Four small brushed motors drive the wheels and side brushes of a robot vacuum cleaner, and each needs a pinion on its knurled 2 mm shaft, which makes 400,000 a year. From the motor's mounting face, the shaft is free between 1.8 and 5.2 mm, and the pinion meshes with a nylon gear of 52 teeth, module 0.5, pressure angle 20° and profile shift −0.3, whose teeth lie between 2.0 and 5.0 mm and whose axis is 16 mm away. The motor turns at up to 6500 rpm and gives 2.5 mN m in steady running and about 8 mN m when a wheel jams; the case is closed but gets no service, and noise counts in a living room.

The centre distance settles the tooth count: 2 × 16 / 0.5 = 64, less 52 leaves 12. An unshifted 20° pinion is undercut below 17 teeth, and (17 − 12) / 17 = 0.29, so I shift the profile by +0.3. That balances the gear's −0.3 and keeps the centres at 16 mm.

I mould it in acetal, which runs quietly and dry against nylon. The jam torque gives 8 / 3 = 2.7 N at the pitch circle, or roughly 6 MPa at the tooth root over the 3 mm of contact.

The pinion uses the whole free shaft, 3.4 mm, and so overlaps the gear by 0.2 mm at each side when parts shift. Its bore is 1.98 mm, a light press in which the shaft's knurl does the holding. About 1.5 mm of plastic remains between bore and tooth root to resist splitting. With no flange or hub, the mould is a plain toothed cavity.

CAD program (CadQuery, mm):

```python
"""Motor pinion. Its back face is z = 0 and sits 1.8 mm from the motor's mounting face."""

import math
import cadquery as cq

PRESSURE_ANGLE, SHIFT, BACKLASH = 20, 0.3, 0.08
FINE = 0.5
PINION = 12
FACE = 3
PIN_D = 2
GRIP = 0.02  # of steel pressed into plastic


def polar(r, degrees):
    return r * math.cos(math.radians(degrees)), r * math.sin(math.radians(degrees))


def teeth(module, count):
    """Outline of involute teeth with one on +x. The pinion is shifted out."""
    angle = math.radians(PRESSURE_ANGLE)
    pitch = module * count / 2
    base, tip, root = pitch * math.cos(angle), pitch + module * (0.9 + SHIFT), pitch - module * (1.25 - SHIFT)

    def involute(a):
        return math.tan(a) - a

    def half(r):
        middle = (math.pi / 2 + 2 * SHIFT * math.tan(angle) - BACKLASH) / count
        return math.degrees(middle + involute(angle) - involute(math.acos(min(base / r, 1))))

    step = 360 / count
    flank = (2 * base + tip) / 3
    outline = cq.Workplane("XY").moveTo(*polar(root, -half(root)))
    for at in (k * step for k in range(count)):
        outline = (
            outline
            .lineTo(*polar(base, at - half(base)))
            .threePointArc(polar(flank, at - half(flank)), polar(tip, at - half(tip)))
            .threePointArc(polar(tip, at), polar(tip, at + half(tip)))
            .threePointArc(polar(flank, at + half(flank)), polar(base, at + half(base)))
            .lineTo(*polar(root, at + half(root)))
            .threePointArc(polar(root, at + step / 2), polar(root, at + step - half(root)))
        )
    return outline.close()


def make_motor_pinion():
    return (
        teeth(FINE, PINION)
        .extrude(FACE + 0.4)
        .faces(">Z")
        .workplane(origin=(0, 0, 0))
        .hole(PIN_D - GRIP)
    )


result = make_motor_pinion()
```
